The servo's name goes on a label in a shallow recess on top of its black plastic case. The recess is flat, 10.7 × 15.8 mm and 0.3 mm deep, with corners of 0.2 mm radius and a raised rim all round. Measure the label from the recess's centre.

It is stuck on by hand at the end of the line, so it needs some room to be placed slightly off. It must stay below the rim, so that fingers and packing don't lift its edge in the post. It carries no load and sees dry use at 0 to 40 °C, in damp air at times. Quantity: 100,000 a year.

A film 0.15 mm thick lies 0.15 mm below the rim of the 0.3 mm recess, so nothing rubbing over the case catches its edge. PET doesn't swell in damp air as paper would, and self-adhesive film comes on a roll.

The outline is 10.3 × 15.4 mm. That leaves 0.2 mm all round for placing by hand. Corners of 0.8 mm radius keep clear of the recess's corners when the label sits slightly turned, and they peel less easily than sharp ones.

The shape is a plain rounded rectangle, so a steel-rule die cuts it from the roll in one stroke.

The part in CadQuery (millimetres):

```python
"""Label."""

import cadquery as cq

PLATFORM_W = 17.8
PLATFORM_END = 14.2
FRAME_START = 1.5
FRAME_RIM = 1.0
LABEL_T, LABEL_GAP, LABEL_R = 0.15, 0.2, 0.8
LABEL_SIZE = (PLATFORM_END - FRAME_START - 2 * (FRAME_RIM + LABEL_GAP), PLATFORM_W - 2 * (FRAME_RIM + LABEL_GAP))

result = (
    cq.Workplane("XY")
    .rect(*LABEL_SIZE)
    .extrude(LABEL_T)
    .edges("|Z")
    .fillet(LABEL_R)
)
```
